Prints are made on a removable sheet, which the operator lifts off a hot plate and flexes to release them.

Datum: centre of the hot plate, x right, y rear.

- The plate measures 250 × 235 mm and holds the sheet with twelve magnets set flush in its top.
- A recess in the middle of the plate's front edge, 144 mm wide, 10 mm back and 6 mm deep, lets fingers under the sheet.
- Two 2 mm pins at (±67, 114.5) stand 2.5 mm above the plate and locate the sheet from the rear.
- The nozzle reaches x ±125 and y −105 to 106; the sheet supports this whole field.
- A 0.5 mm adhesive print film covers the top. The pins must stay below the nozzle's path or outside it.
- It is bent by hand to a 100 mm radius, thousands of times, and must return flat.
- It works at 120 °C.

Make 200 a year.

The sheet has to be magnetic and spring back after bending. At 0.5 mm thick and 100 mm radius the surface stress is 210,000 × 0.5 / 200 = 525 MPa. Mild steel would stay bent; hardened spring strip does not.

The outline measures 252 × 235 mm, as deep as the plate and 2 mm wider, with 4 mm corner radii. Laser cutting gives it without a die, and blackening protects the surface.

The rear edge has one cut-out, 4 mm deep, narrowing from 144 to 136 mm. Its floor at y = 113.5 meets both pins, while the sloping ends guide the sheet sideways with about 0.6 mm play each way. The operator pushes it rearward until it stops, with no holes to find.

The cut-out's two inner corners have a 1 mm radius. A sharp corner can easily double the 525 MPa to 1050 MPa at each bend, and over thousands of bends a crack can start there. The radius lowers this peak; the 2 mm pins fit into it and keep their play.

The cut-out begins 7.5 mm behind the nozzle's last position, so it takes nothing from the print field.

At the sides the sheet stands 1 mm over the plate. A sheet of the plate's width ends at x = ±125, just where the nozzle does, and the sideways play can leave the last 0.6 mm of the field unsupported. At 252 mm the sheet still reaches 126 − 0.6 = 125.4 mm. The print film's designer is asked to cut the film to this same outline, 252 mm wide.

The part in OpenSCAD (millimetres):

```openscad
// Build sheet.

$fn = 96;

eps = 0.01;

BED_W = 250;
BED_D = 235;
BED_R = 4;
SHEET_W = BED_W + 2;  // the sideways play of 0.6 leaves the nozzle's field covered
SHEET_T = 0.5;
// the 2 mm pins fit into the radius
SHEET_CUT_W = 144;
SHEET_CUT_D = 4;
SHEET_CUT_R = 1;

module rounded_rectangle(w, d, r) {
    offset(r = r)
        square([w - 2 * r, d - 2 * r], center = true);
}

// The flanks run on at 45 degrees beyond the rear edge, so only the inner corners are rounded in the sheet.
module sheet_cut() {
    half = SHEET_CUT_W / 2;
    rear = BED_D / 2;
    offset(r = SHEET_CUT_R)  // the cut-out's inner corners, against cracks
        offset(delta = -SHEET_CUT_R)
            polygon([
                [-half - SHEET_CUT_D, rear + SHEET_CUT_D],
                [SHEET_CUT_D - half, rear - SHEET_CUT_D],
                [half - SHEET_CUT_D, rear - SHEET_CUT_D],
                [half + SHEET_CUT_D, rear + SHEET_CUT_D]
            ]);
}

module sheet_outline() {
    difference() {
        rounded_rectangle(SHEET_W, BED_D, BED_R);
        sheet_cut();
    }
}

linear_extrude(height = SHEET_T)
    sheet_outline();
```
